- The part joins four linear guide blocks to the shelf that carries a robot's lifting column.
- Datum: centre plane x = 0; the shelf's top z = 0.
- Behind it: four size 25 blocks, 48 mm wide and 84 mm long, centred at x = ±85, z = −111 and +41 mm. Each has four M6 threads, 8 mm deep, at 35 × 35 mm.
- In front: a shelf 204 mm wide and 15 mm thick, and two gussets under it at x = ±45 mm.
- Behind, in the middle: the drive's bracket, 68 mm wide, at z = −85 to −65 mm.
- All joints but those to the blocks are permanent. The blocks' faces must lie in one plane afterwards, so the joined carriage has to be held by this part while they are finished.
- Load: up to 4.6 kN push or pull at each block.
- Quantity: 60 a year.

Four blocks run freely only if their seats are in one plane, and welding will pull any plate out of flat. So I laser-cut a 12 mm S235 plate, weld the carriage together, and then mill the seats in one set-up. Each seat is a strip from x = 60 mm to the edge, 1 mm deep and as high as the plate. The middle stays untouched for the bracket's weld. Two Ø30 holes on the centre line, at z = −125 and +40 mm, hold the carriage meanwhile.

The plate is 228 × 230 mm. It covers all the blocks' threads; only the ends of the upper blocks stand 6 mm above it. Sixteen clearance holes take M6 × 18 screws. With 11 mm of plate left at the seats, 7 mm of thread engages and the screw doesn't bottom at 8.

The upper blocks are the worst case, since no gusset backs them. Their centres lie 41 mm above the shelf, so 4.6 kN × 41 mm bends half the plate's width. With 11 mm at the seat and 12 mm beside it, that is 75 MPa.

CAD program (build123d, mm):

```python
"""Carriage plate."""

import math
from build123d import *

RAIL_X = 85
RAIL_SEAT = 1
BLOCK_W = 48
BLOCK_L = 84
BLOCK_PITCH = 35
BLOCK_HOLES = [(a * BLOCK_PITCH / 2, b * BLOCK_PITCH / 2) for a in (-1, 1) for b in (-1, 1)]
BLOCK_Z, CARRIAGE_X, CARRIAGE_T = (234, 386), 114, 12
BLOCK_SEAT_X = RAIL_X - BLOCK_W / 2 - 1
TOOLING_D, TOOLING_Z = 30, (220, 385)  # the carriage is held by these holes while its seats are milled
SHELF_Z = 345
METRIC = {2.5: (0.45, 2.9, 4.5, 2), 3: (0.5, 3.4, 5.5, 2.5), 4: (0.7, 4.5, 7, 3), 5: (0.8, 5.5, 8.5, 4), 6: (1, 6.6, 10, 5), 8: (1.25, 9, 13, 6), 10: (1.5, 11, 16, 8), 12: (1.75, 13.5, 18, 10), 16: (2, 17.5, 24, 14), 20: (2.5, 22, 30, 17)}
UP = (0, 0, 1)
BACK = (0, 1, 0)
FRONT = (0, -1, 0)
CUT = Mode.SUBTRACT


def spots(points, level, way=UP):
    """Places on a face that looks along way and lies at that level; the points give the two other coordinates."""
    k = [abs(v) for v in way].index(1)
    return [Location(Plane((*p[:k], level, *p[k:]), z_dir=way)) for p in points]


def outline(points, plane=Plane.XY):
    """A closed outline; a third number rounds its corner."""
    with BuildSketch(plane) as sketch:
        Polygon(*[p[:2] for p in points], align=None)
        for x, y, r in (p for p in points if len(p) > 2):
            fillet(sketch.vertices().sort_by_distance((x, y, 0))[0], r)
    return sketch.sketch


def section(points):
    """A half section (r, z) for revolving about z; a third number chamfers its corner."""
    corners = []
    for before, p, after in zip(points[-1:] + points[:-1], points, points[1:] + points[:1]):
        if len(p) == 2:
            corners.append(p)
            continue
        for q in (before, after):
            f = p[2] / math.dist(p[:2], q[:2])
            corners.append((p[0] + (q[0] - p[0]) * f, p[1] + (q[1] - p[1]) * f))
    return outline(corners, Plane.XZ)


def turn(points, mode=Mode.ADD):
    revolve(section(points), Axis.Z, mode=mode)


def slab(points, level, thickness, way=UP, mode=Mode.ADD):
    """An outline, given as for spots(), extruded along way."""
    plane = {0: Plane.YZ.offset(level), 1: Plane.XZ.offset(-level), 2: Plane.XY.offset(level)}[[abs(v) for v in way].index(1)]
    extrude(outline(points, plane), amount=thickness, dir=way, mode=mode)


def oblong(x0, x1, y0, y1, r=None):
    return [(x, y, r) if r else (x, y) for x, y in ((x0, y0), (x1, y0), (x1, y1), (x0, y1))]


def block(x0, x1, y0, y1, z0, z1, mode=Mode.ADD):
    with Locations((x0, y0, z0)):
        Box(x1 - x0, y1 - y0, z1 - z0, align=Align.MIN, mode=mode)


def hole(places, steps):
    with BuildPart() as cutter:
        turn([(0, 0), *steps])
    with Locations(*places):
        add(cutter.part, mode=CUT)


def drill(places, d, depth):
    hole(places, [(d / 2, 0), (d / 2, -depth), (0, -depth)])


def clear(places, m, depth):
    drill(places, METRIC[m][1], depth)


def carriage_screws():
    return [(x + a, z + b) for x in (-RAIL_X, RAIL_X) for z in BLOCK_Z for a, b in BLOCK_HOLES]


with BuildPart() as plate:
    slab(oblong(-CARRIAGE_X, CARRIAGE_X, BLOCK_Z[0] - BLOCK_L / 2 - SHELF_Z, BLOCK_Z[1] + 36 - SHELF_Z, 8), 0, CARRIAGE_T, BACK)
    for s in (-1, 1):
        block(*sorted((s * BLOCK_SEAT_X, s * CARRIAGE_X)), CARRIAGE_T - RAIL_SEAT, CARRIAGE_T, -SHELF_Z, SHELF_Z, CUT)
    drill(spots([(0, z - SHELF_Z) for z in TOOLING_Z], 0, FRONT), TOOLING_D, CARRIAGE_T)
    clear(spots([(x, z - SHELF_Z) for x, z in carriage_screws()], 0, FRONT), 6, CARRIAGE_T)

result = plate.part
```
